Half of a hand-held laser applicator's housing is needed, 250 a year; the other half closes it along a flat middle plane. Lengths u run from the nose end, v from the source's axis toward the back of the hand. The source is a cylinder, 14 mm thick to u 45, with an 18 mm collar ending at u 4; the therapist presses it on the skin. A 12 mm push button for the forefinger sits at u 118, v 2, leaning 22° toward the top. The cable's 10 mm sleeve leaves at u 222, v 103, 53° off the length, and has a 14 mm collar inside that must take any tug. Put away, the applicator stands nose down in a cup, 106 x 61 mm inside at the mouth and 61 x 47 at the bottom, 157 mm lower, resting beside a 38 x 24 mm opening. It is dropped now and then, and wiped daily.

It gets dropped, so the material is PC-ABS, which is tougher than plain ABS. The parts inside need ribs and bosses, which makes it a moulding, parted at the middle plane, with a 2 mm wall. On the steep front of the top, from about u 217 on, the cavity stands back 5 mm and more, measured across the length, to leave that wall. Standing back 3.6 mm would leave only about 1.4 mm, where a fall may well land. Just below, the wall is a little thicker.

The whole body is 230 mm long. The grip is about 47 x 34 mm where the hand closes, and the body swells to 66 x 50 mm near the top. The nose, 30 mm across both ways, enters the cup freely and is wider than the 24 mm opening, so it rests on the edge.

Two ribs cradle the source. They end at its collar, so pressure on the skin goes through the collar into the ribs rather than into glue. Two more ribs stand in front of the cable's collar and take a tug in the same way.

Half-round cut-outs in the seam hold source, button and sleeve, which are laid in before closing. The button's cut-out has no shoulder, so glue keeps it from sliding inward when it is pressed. Two 6.5 mm bosses take thread-forming screws from the other half, so this side shows none. The front near the top has no slots. Through them, liquid from the daily wipe could run down inside to the source while the applicator stands nose down. No need calls for them, and without them the wall stays closed and 2 mm thick for a fall. The other half's designer is asked to leave out its five 2 mm slots as well, and to hold the same 2 mm on the steep front of the top.

CAD program (build123d, mm):

```python
"""Handpiece shell right. Its x is u - 137.6 and its y is v + 121; the middle plane is z = 0."""

import math
from bisect import bisect
from functools import cache
from itertools import accumulate
from build123d import *

CUT = Mode.SUBTRACT
X = Vector(1, 0, 0)
Z = Vector(0, 0, 1)
PILOT = {2.9: 2.3, 3.5: 2.8, 4.2: 3.3}  # cores for thread-forming screws
TRIM_PARTING = 14
CUP_TOP, CUP_BOTTOM, CUP_WALL = TRIM_PARTING + 6, -141, 3.5
HANDPIECE = [(CUP_BOTTOM + CUP_WALL - 0.1, 106, 136, 15), (-100, 106, 145, 16), (-40, 118, 165, 17), (CUP_TOP, 141, 196, 18.5), (38, 148, 208.8, 22), (58, 160, 226, 25), (76, 176, 238, 22), (92, 212, 240, 13)]  # x, front, back, half width


def tan(degrees):
    return math.tan(math.radians(degrees))


def rim(corners):
    """A closed wire through corners (x, y) or (x, y, radius)."""
    points, stops, edges = [Vector(*c[:2]) for c in corners], [], []
    for k, corner in enumerate(corners):
        here = points[k]
        a, b = (points[k - 1] - here).normalized(), (points[(k + 1) % len(points)] - here).normalized()
        radius, half = corner[2] if len(corner) > 2 else 0, math.radians(a.get_angle(b)) / 2
        reach = radius / math.tan(half)
        stops.append((here + a * reach, here + (a + b).normalized() * (radius / math.sin(half) - radius), here + b * reach) if reach > 1e-6 else (here,))
    for k, stop in enumerate(stops):
        if len(stop) == 3:
            edges.append(Edge.make_three_point_arc(*stop))
        edges.append(Edge.make_line(stop[-1], stops[(k + 1) % len(stops)][0]))
    return Wire(edges)


def outline(corners):
    face = Face(rim(corners))
    return face if face.normal_at().Z > 0 else -face


def rectangle(x0, x1, y0, y1, radius=0):
    return [(x0, y0, radius), (x1, y0, radius), (x1, y1, radius), (x0, y1, radius)]


def inset(corners, by):
    """The same outline, smaller all round."""
    points, out = [Vector(*c[:2]) for c in corners], []
    hand = math.copysign(1, sum(points[k - 1].cross(p).Z for k, p in enumerate(points)))
    for k, corner in enumerate(corners):
        a, b = (points[k] - points[k - 1]).normalized(), (points[(k + 1) % len(points)] - points[k]).normalized()
        moved = points[k] + Z.cross(a + b) * (hand * by / (1 + a.dot(b)))
        radius = corner[2] if len(corner) > 2 else 0
        out.append((moved.X, moved.Y, radius and max(radius - by * math.copysign(1, a.cross(b).Z * hand), 0.5)))
    return out


def prism(corners, z0, z1, plane=Plane.XY):
    return Solid.extrude(plane.offset(z0) * outline(corners), plane.z_dir * (z1 - z0))


def across(corners, y0, y1):
    """An outline (x, z), from y0 to y1."""
    return prism(corners, -y1, -y0, Plane.XZ)


def tapered(corners, z0, z1, degrees, plane=Plane.XY, level=None):
    """An outline that is true at level (or z0), and narrows by its draft toward z1."""
    way, level = math.copysign(tan(degrees), (z1 - z0) * degrees), z0 if level is None else level
    return Solid.make_loft([plane.offset(z) * rim(inset(corners, (z - level) * way)) for z in (z0, z1)], True)


def rod(at, along, d, length, draft=0):
    plane = Plane(Vector(at), z_dir=Vector(along))
    return Solid.make_cone(d / 2, d / 2 - length * tan(draft), length, plane) if draft else Solid.make_cylinder(d / 2, length, plane)


def cored(places, d, room):
    """Pins for thread-forming screws, which run on to the wall behind their bosses."""
    return [solid for at in places for solid in rod(Vector(at) - Z * 0.5, Z, PILOT[d] + 0.15, 11.4 * PILOT[d], 0.5).intersect(room).solids()]


def even(rows, count):
    """Rows at even steps, on curves that pass through the given ones and never overshoot them."""
    steps = [math.hypot(b[0] - a[0], max(abs(v - u) for u, v in zip(a[1:], b[1:]))) for a, b in zip(rows, rows[1:])]
    rates = [[(v - u) / h for u, v in zip(a, b)] for a, b, h in zip(rows, rows[1:], steps)]
    slopes = [rates[0], *([2 * p * q / (p + q) if p * q > 0 else 0 for p, q in zip(a, b)] for a, b in zip(rates, rates[1:])), rates[-1]]
    out = []
    for i in range(count):
        s, k = i * sum(steps) / (count - 1), 0
        while k < len(steps) - 1 and s > steps[k]:
            s, k = s - steps[k], k + 1
        t, h = s / steps[k], steps[k]
        out.append([(1 + 2 * t) * (1 - t) ** 2 * a + t * (1 - t) ** 2 * h * p + t * t * (3 - 2 * t) * b + t * t * (t - 1) * h * q for a, b, p, q in zip(rows[k], rows[k + 1], slopes[k], slopes[k + 1])])
    return out


def arch(x, y0, y1, base, high, n, draft=2.5):
    """Half an oval across x, from y1 over to y0. n: 2 is an ellipse, 6 nearly square. It leans in from its base by the draft."""
    y, half = (y0 + y1) / 2, (y1 - y0) / 2
    lean = min(tan(draft) * abs(high), 0.6 * half)
    turns = [k * math.pi / 200 for k in range(201)]
    rise = [math.sin(t) ** (2 / n) if 0 < k < 200 else 0 for k, t in enumerate(turns)]
    fine = [Vector(x, y + (half - lean * r) * math.copysign(abs(math.cos(t)) ** (2 / n), math.cos(t)), base + high * r) for t, r in zip(turns, rise)]
    run = [0, *accumulate((b - a).length for a, b in zip(fine, fine[1:]))]
    spots = [(bisect(run, s := run[-1] * k / 12) - 1, s) for k in range(1, 12)]
    points = [fine[0], *(fine[i] + (fine[i + 1] - fine[i]) * ((s - run[i]) / (run[i + 1] - run[i])) for i, s in spots), fine[-1]]
    ways = [Vector(0, -lean, way * high).normalized() * (run[-1] / 12) for way in (1, -1)]
    return Edge.make_spline(points, ways, parameters=list(range(13)), scale=False)


def dome(rows, n, wall=0, ends=(1, 1), count=14):
    """Half a lofted body on z = 0, through rows (x, y0, y1, height). With wall: the room in it. An end marked 0 stays open."""
    rows = even(rows, count)
    if wall:
        spans = list(zip(rows, rows[1:]))
        thick = [[wall * max(math.hypot(1, (b[i] - a[i]) / (b[0] - a[0])) for a, b in spans[max(k - 1, 0):k + 1]) for i in (1, 2, 3)] for k in range(count)]  # the steeper slope beside a row sets it
        rows = [[r[0], r[1] + t[0], r[2] - t[1], r[3] - t[2]] for r, t in zip(rows, thick)]
        rows[0][0] -= 0 if ends[0] else 1
        rows[-1][0] += 0 if ends[1] else 1
    base = -1 if wall else 0
    body = Solid.make_loft([Wire([arch(x, y0, y1, base, high - base, n), Edge.make_line((x, y0, base), (x, y1, base))]) for x, y0, y1, high in rows])
    first, last = rows[0][0] + (wall if ends[0] else -9), rows[-1][0] - (wall if ends[1] else -9)
    return body.intersect(across([(first + 0.1, -2), (last - 0.1, -2), (last - 2.1, 90), (first + 2.1, 90)], -300, 300)).solids()[0]


def level(places, z):
    return [(x, y, z) for x, y, *_ in places]


def both(value, middle=0):
    return middle - value, middle + value


def facing(at, along, x_dir=None):
    """The place whose z points along."""
    return Location(Plane(origin=Vector(at), x_dir=None if x_dir is None else Vector(x_dir), z_dir=Vector(along)))


def shell(skin, room):
    """A moulding: its outer body, less the room that the core leaves in it."""
    with BuildPart() as moulding:
        add(skin)
        add(room, mode=CUT)
    return moulding.part


def lugs(places, d, top):
    return [rod((x, y, -2), Z, d, top + 2, -0.7) for x, y in places]


def screwed(skin, room, places, heads, seat, boss):
    """One half of a pair of shells. With heads it takes the screws' heads, else their threads; behind a seat its bosses are cored from outside."""
    with BuildPart() as outer:
        add(skin)
        if seat:
            add([rod((x, y, seat), Z, 6, 70, -0.6) for x, y in places], mode=CUT)
    with BuildPart() as inner:
        add(room)
        add(lugs(places, boss, 70), mode=CUT)
        add([rod((x, y, -1), Z, 3.3 if heads else PILOT[2.9] + 0.1, seat + 1.5, 0.6) for x, y in places] if seat else cored(level(places, 0), 2.9, room))
    return outer.part, inner.part


HANDPIECE_SCREWS = [(-60, 135), (30, 186)]
HANDPIECE_CREASE = [(38, 186, 2), (64, 181, 2), (58, 194, 8)]  # a raised flash on each cheek
TRIGGER_AT = facing((-20, 123, 0), (0.37, -0.93, 0))  # under the forefinger
NOZZLE_AT = facing((HANDPIECE[0][0], 121, 0), -X)
BOOT_AT = facing((84, 224, 0), (0.6, 0.8, 0), Z)
CRADLE_T, SOURCE_CRADLE, BOOT_CRADLE = 1.2, (-40, 0, 4), (0.1, 20, 3)  # from, to, half spread: ribs back the source's shoulder and the boot's collar


def cradle(place, start, end, spread):
    """Two ribs in a shell, along a round part that lies in its seam."""
    plane = Plane(place.position, Plane(place).z_dir, Z)
    return [tapered(rectangle(start, end, *both(CRADLE_T / 2, y)), -2, 20, -0.5, plane, level=spread) for y in both(spread)]


@cache
def handpiece_bodies():
    with BuildPart() as room:
        add(dome(HANDPIECE, 2.8, 2, count=18))
        add(cradle(NOZZLE_AT, *SOURCE_CRADLE) + cradle(BOOT_AT, *BOOT_CRADLE), mode=CUT)
        add([NOZZLE_AT * rod((0, 0, 1), -Z, 18.2, 5), NOZZLE_AT * rod((0, 0, 0), -Z, 14.2, 45), BOOT_AT * rod((0, 0, 0), Z, 10.2, 30), TRIGGER_AT * rod((0, 0, -6), Z, 12.2, 12)])
    with BuildPart() as skin:
        add(dome(HANDPIECE, 2.8, count=18))
        add(Solid.make_loft([Plane.XY.offset(z) * rim(inset(HANDPIECE_CREASE, by)) for z, by in ((16, -2), (26, 1.5))], True).intersect(dome([(x, a - 1, b + 1, half + 1) for x, a, b, half in HANDPIECE], 2.8, count=18)).solids())
    return skin.part, room.part


def handpiece_right_halves():
    return screwed(*handpiece_bodies(), HANDPIECE_SCREWS, False, 0, 6.5)


result = shell(*handpiece_right_halves())
```
